A small robot's camera case plugs into a mount at the nose of its base plate; the mount is your part. Measure heights from the plate's top and depths back from the case's front face.

The plate, 3 thick, has two 3.4 holes at depth 3.3, 7.2 either side of the centre line. The case is 32.6 wide and 10.5 deep and slides down from above until its underside is at 12.5. Each flank has a 90° vee rail, 1.5 high, centred at depth 5. A crush rib stands 0.39 proud of each of the rail's two faces, to take up its play. Inside the case, 13.8 either side of centre, are ledges with their tops at 18.5. They can be reached through its open bottom, behind the camera's board, which is 25 wide and lies at depths 5.8 to 6.8. The board's socket, 20 wide, reaches back to 9.4. A flat cable 16 wide leaves there too.

The case must stay put when the robot bumps a wall, yet come out by hand at 5 to 10 N, without tools. Used indoors; 50 a year.

The bracket is a U: a foot 6 high for the two screws, and two cheeks up to 21, with 0.2 play beside the case. Vee grooves in the cheeks guide the rails and leave 1.7 of wall below their flared mouths. Shoulders at 12.5 stop the case, and the space between the cheeks lets the cable out.

Two fingers rise from the foot through the case's open bottom and hook 0.7 over its ledges. The hooks slope on both sides, so a firm pull frees the case, at about 8 N by estimate for the hooks alone. The crush ribs, 0.04 too big for the grooves, rub as well and could take the pull past 10 N; this is to be tested with the ribs in place. Each finger tapers from 1.6 to 1.0 to spread the bending. Taken as 1.3 thick and 12.5 long, it strains 1.5 x 1.3 x 0.7 / 12.5² = 0.9 %, which PLA stands. The root has a 1 mm fillet on its inner side, which the bending presses. The outer corner, which it stretches, could start a crack if it were sharp, so it has a 0.5 mm fillet; the cheek's rounded corner beside it leaves no room for 1 mm.

It is printed on its back. The fingers lie on the bed and bend along the layers, not across them.

CAD program (FreeCAD, mm):

```python
"""Camera bracket. z = 0 is the plate's top; the case's front face is at x = -78.3, and depths run toward +x."""

import FreeCAD as App
import Part
from FreeCAD import Vector

M3_HOLE = 3.4
LEAD_IN = 0.6
CAMERA_FRONT, CAMERA_SCREW_AT = -78.3, (-75, 7.2)
BRACKET_W, BRACKET_D, BRACKET_H, BRACKET_FOOT = 40, 10, 21, 6
CASE_W = 32.6
CASE_BOTTOM = 12.5
CASE_PLAY = 0.2
RAIL_H = 1.5
RAIL_PLAY = 0.5
LEDGE_Y, LEDGE_Z, BARB, BARB_RISE = 13.8, 18.5, 0.7, 0.6
CATCH_ROOT_T, CATCH_T, CATCH_W, CATCH_R = 1.6, 1, 2.8, 1  # the fingers taper, so that they bend evenly
CATCH_OUTER_R = 0.5  # on the side that the bending stretches; the cheek leaves no room for 1


def edges_along_x(shape):
    """The straight edges parallel to the x axis."""
    return [e for e in shape.Edges if len(e.Vertexes) == 2
            and abs(abs(e.Vertexes[1].X - e.Vertexes[0].X) - e.Length) < 1e-6]


CAMERA_MID = CAMERA_FRONT + BRACKET_D / 2


def camera_rails(rows):
    """A vee on each side of the case, which slides down into the bracket's cheeks; rows are (z, the vee's height)."""
    rails = []
    for side in (-1, 1):
        vees = []
        for z, height in rows:
            points = [Vector(CAMERA_MID + x, side * (CASE_W / 2 + out), z)
                      for x, out in ((height, 0), (0, height), (-height, 0))][::side]
            vees.append(Part.makePolygon(points + points[:1]))
        rails.append(Part.makeLoft(vees, True, True))
    return rails


gap, face, tip, groove = CASE_W + 2 * CASE_PLAY, LEDGE_Y - CASE_PLAY, LEDGE_Y + BARB, RAIL_H + RAIL_PLAY
back, ramp = face - CATCH_T, LEDGE_Z - BARB_RISE * CASE_PLAY / (CASE_PLAY + BARB)  # the barb's ramp lies on the ledge's edge
catch = [(face - CATCH_ROOT_T, BRACKET_FOOT), (face, BRACKET_FOOT), (face, ramp), (tip, ramp + BARB_RISE), (tip, LEDGE_Z + 1),
         (back + 0.4, LEDGE_Z + 4), (back, LEDGE_Z + 4), (back, ramp)]

bracket = Part.makeBox(BRACKET_D, BRACKET_W, BRACKET_H, Vector(CAMERA_FRONT, -BRACKET_W / 2, 0))
slot = Part.makeBox(BRACKET_D, gap - 2, BRACKET_H, Vector(CAMERA_FRONT, 1 - gap / 2, BRACKET_FOOT))
slot = slot.makeFillet(3, [e for e in edges_along_x(slot) if abs(e.CenterOfMass.z - BRACKET_FOOT) < 0.01])
case = Part.makeBox(BRACKET_D, gap, BRACKET_H, Vector(CAMERA_FRONT, -gap / 2, CASE_BOTTOM))
bracket = bracket.cut(slot).cut(case).removeSplitter()
bracket = bracket.makeChamfer(LEAD_IN, [e for e in edges_along_x(bracket)
                                        if abs(e.CenterOfMass.z - BRACKET_H) < 0.01
                                        and abs(abs(e.CenterOfMass.y) - gap / 2) < 0.01])
for rail in camera_rails([(CASE_BOTTOM, groove), (BRACKET_H - LEAD_IN, groove), (BRACKET_H, groove + LEAD_IN)]):
    bracket = bracket.cut(rail)

# two pointed fingers hold the case down, and let go at about 8 N
fingers = []
for side in (-1, 1):
    points = [Vector(CAMERA_FRONT + BRACKET_D - CATCH_W, side * y, z) for y, z in catch][::side]
    fingers.append(Part.Face(Part.makePolygon(points + points[:1])).extrude(Vector(CATCH_W, 0, 0)))
bracket = bracket.multiFuse(fingers).removeSplitter()

roots = [e for e in edges_along_x(bracket) if abs(e.CenterOfMass.z - BRACKET_FOOT) < 0.01]
bracket = bracket.makeFillet(CATCH_R, [e for e in roots if abs(abs(e.CenterOfMass.y) - face + CATCH_ROOT_T) < 0.01])
# The outer roots lie in the cheeks' rounded corners, a little above the foot
outer_roots = [e for e in edges_along_x(bracket)
               if abs(abs(e.CenterOfMass.y) - face) < 0.01 and e.CenterOfMass.z < CASE_BOTTOM]
bracket = bracket.makeFillet(CATCH_OUTER_R, outer_roots)

screw_x, screw_y = CAMERA_SCREW_AT
for side in (-1, 1):
    bracket = bracket.cut(Part.makeCylinder(M3_HOLE / 2, BRACKET_FOOT, Vector(screw_x, side * screw_y, 0)))

result = bracket
Part.show(result)
```
